Five sprung chord bars on a zither jump back up when released. At each end they are stopped by a flat wooden cap, screwed on top of a wooden holder. A liner between cap and holder has to quiet that stop.
- The cap's underside and the holder's top are both 86 x 15 mm.
- The bars are 7.5 mm wide, 14.5 mm apart, and come up level with the holder's top.
- Springs push each bar up with 0.9 N at rest, shared by two liners.
- Two 2 mm screws pass through, 37.5 mm either side of the middle and 4.5 mm from the outer long edge.
- The cap must sit level when screwed down.
- Two per instrument: 6,000 a year.

Green felt, 1 mm thick, is enough: the bars are light and the springs weak, so the liner only has to take the knock out of wood meeting wood.

It covers the whole 86 x 15 mm underside of the cap. Small felts over the bars alone would need careful placing, five to a cap, so as not to lift it off the holder. A full sheet is clamped evenly, keeps the cap level and puts felt over every bar without any careful placing. The price is a green edge that shows as a thin stripe along the joint.

The two screw holes are 3 mm wide, 0.5 mm clear of the screws all round, so the thread doesn't catch the felt and twist it.

The liner is flat and has one thickness, so a steel-rule die cuts the outline and both holes in one stroke. It is glued to the cap before assembly, so cap and liner go on as one piece.

CAD program (FreeCAD, mm):

```python
"""Liner, centred on the origin; its outer long edge lies at y = -7.5."""

import FreeCAD as App
import Part
from FreeCAD import Vector

HOLDER_TOP = 86
HOLDER_W = 15
CAP_SCREW = (37.5, 4.5)
LINER_T, LINER_HOLE = 1, 3  # the felt lines the whole underside of the cap
LINER_HOLES = [(s * CAP_SCREW[0], CAP_SCREW[1] - HOLDER_W / 2) for s in (-1, 1)]

liner = Part.makeBox(
    HOLDER_TOP, HOLDER_W, LINER_T, Vector(-HOLDER_TOP / 2, -HOLDER_W / 2, 0)
)
for x, y in LINER_HOLES:
    liner = liner.cut(
        Part.makeCylinder(LINER_HOLE / 2, LINER_T + 2, Vector(x, y, -1))
    )

result = liner
Part.show(result)
```
